A round ear on the left of a robot's head hides a loudspeaker and lets its sound out. Only left ears are meant here, 150 a year.

From the ear's centre on the head's skin:
- The ear's axis points sideways and 9° to the rear.
- The skin behind it is a double curve, falling away from the centre by up to about 5 mm within a radius of 46 mm.
- The speaker is 36 mm across and 5.5 mm deep, and faces outward.
- Its lead comes through a 6 mm hole in the head, 26 mm below the centre.
- The ear stands out at most 20 mm, has no edge that catches hair or a sleeve, and shows no screw.
- It is wiped daily, and hands will grip it.

The back of the ear must sit on a double curve, and it is hollow with a ring of fine openings. Nylon powder printing makes all that in one piece without a tool, and paint closes the surface for wiping.

It is a disc of 92 mm, 16 mm high. The outer edge is rounded with 14 mm, so a sleeve slides off. The wall is 3 mm at the rim and ends on the head's skin with a 0.1 mm glue line; bonding needs no screws. The disc is wide enough to cover the lead's hole.

The speaker is bonded to a flat seat of 38 mm under the dished middle. Sound leaves through a slot 1.3 mm wide round a central button of 20 mm, about 80 mm² in all. Three small spokes hold the button. The slot is too narrow for a fingertip, and the button stays 3 mm below the rim, where a knock from anything flat won't reach it. A thumb will: 50 N halfway to the button's edge puts 32 N on the nearest spoke, which is 2 mm wide, 1.5 mm high and 1.3 mm long. That bends it with 28 MPa, and printed nylon bears about 45 MPa.

CAD program (CadQuery, mm):

```python
"""Left ear, drawn in the head's frame: x runs back from the joint between face and skull, -y is the head's left, z is up.

The ear's centre is at (51, -136, 10), 0.6 mm under the skin.
"""

import math
import cadquery as cq

BOND = 0.1  # glue line
SKULL = [(0, 140, 156, -144, 3.3), (30, 139, 154, -143, 3.25), (60, 135, 151, -140, 3.1), (90, 127, 145, -135, 2.9), (118, 114, 134, -123, 2.7), (142, 96, 117, -104, 2.55),
         (161, 74, 94, -78, 2.45), (174, 50, 68, -46, 2.3), (181, 26, 44, -12, 2.2), (183, 8, 26, 10, 2.2)]
EAR_AT, EAR_SPLAY, EAR_R, EAR_HEIGHT, EAR_DISH_R, EAR_BUTTON_R = (51, 136, 10), 9, 46, 16, 25, 10


def row_at(rows, station):
    """The sizes at a station, on smooth curves through the rows."""
    k = min(max(sum(row[0] <= station for row in rows) - 1, 0), len(rows) - 2)
    step = rows[k + 1][0] - rows[k][0]
    t = (station - rows[k][0]) / step

    def slope(j, i):
        a, b, c = rows[max(j - 1, 0)], rows[j], rows[min(j + 1, len(rows) - 1)]
        if j in (0, len(rows) - 1):
            return (c[i] - a[i]) / (c[0] - a[0])
        before, after = b[0] - a[0], c[0] - b[0]
        return ((b[i] - a[i]) * after / before + (c[i] - b[i]) * before / after) / (before + after)

    return [(1 + 2 * t) * (1 - t) ** 2 * rows[k][i] + t * (1 - t) ** 2 * step * slope(k, i) + t * t * (3 - 2 * t) * rows[k + 1][i] + t * t * (t - 1) * step * slope(k + 1, i)
            for i in range(1, len(rows[0]))]


def doubled(rows):
    """The rows, with one more between each two: a loft through few sections ripples."""
    return [row_at([(k, *row) for k, row in enumerate(rows)], j / 2) for j in range(2 * len(rows) - 1)]


def polar(radius, degrees):
    return radius * math.cos(math.radians(degrees)), radius * math.sin(math.radians(degrees))


def oval_point(a, b, fullness, degrees):
    """A point of an oval with half axes a and b: fullness 2 is an ellipse, 4 nearly a rectangle."""
    c, s = polar(1, degrees)
    reach = (abs(c) ** fullness + abs(s) ** fullness) ** (-1 / fullness)
    return a * c * reach, b * s * reach


def closed(points):
    return cq.Wire.assembleEdges([cq.Edge.makeSpline(points, periodic=True, parameters=list(range(len(points) + 1)))])


def head_section(x, half, top, bottom, fullness, inset=0):
    shrink = 1 - inset / 143
    ring = [oval_point(half * shrink, (top - bottom) / 2 * shrink, fullness, 270 + 18 * k) for k in range(20)]
    return closed([cq.Vector(x, y, (top + bottom) / 2 + z) for y, z in ring])


def skull_form(inset=0):
    """The head's skin behind the joint between face and skull, as far as the ear needs it."""
    return cq.Solid.makeLoft([head_section(x * (1 - inset / SKULL[-1][0]) - (x == 0), *rest, inset) for x, *rest in doubled(SKULL)])


def ear_frame(side):
    x, y, z = EAR_AT
    c, s = polar(1, EAR_SPLAY)
    return cq.Location(cq.Plane(origin=(x, side * y, z), xDir=(0, 0, 1), normal=(s, side * c, 0)))


dish, rest = EAR_HEIGHT - 6, EAR_HEIGHT - 8.5
outline = [(EAR_R, -12), (EAR_R, EAR_HEIGHT), (EAR_DISH_R, EAR_HEIGHT), (EAR_DISH_R - 8, dish), (EAR_BUTTON_R + 1.3, dish), (EAR_BUTTON_R + 1.3, rest), (19, rest),
           (EAR_DISH_R + 2, EAR_HEIGHT - 2.5), (EAR_R - 10, EAR_HEIGHT - 2.5), (EAR_R - 3, EAR_HEIGHT - 10), (EAR_R - 3, -12)]
half = cq.Sketch().polygon(outline + outline[:1])
for at, radius in (((EAR_R, EAR_HEIGHT), 14), ((EAR_DISH_R, EAR_HEIGHT), 8), ((EAR_DISH_R - 8, dish), 8)):
    half = half.vertices(cq.selectors.NearestToPointSelector((*at, 0))).fillet(radius).reset()

button = cq.Workplane("XY", origin=(0, 0, rest)).circle(EAR_BUTTON_R).extrude(5.5).faces(">Z").edges().fillet(1.5)
# the sound leaves between these spokes
spokes = cq.Workplane("XY", origin=(0, 0, rest)).polarArray(EAR_BUTTON_R + 0.5, 0, 360, 3).box(4, 2, 1.5, centered=(True, True, False))
disc = cq.Workplane("XZ").placeSketch(half).revolve(360, (0, 0, 0), (0, 1, 0)).union(button).union(spokes)

ear = cq.Workplane(obj=disc.val().moved(ear_frame(-1))).cut(cq.Workplane(obj=skull_form(-BOND)))

result = ear
```
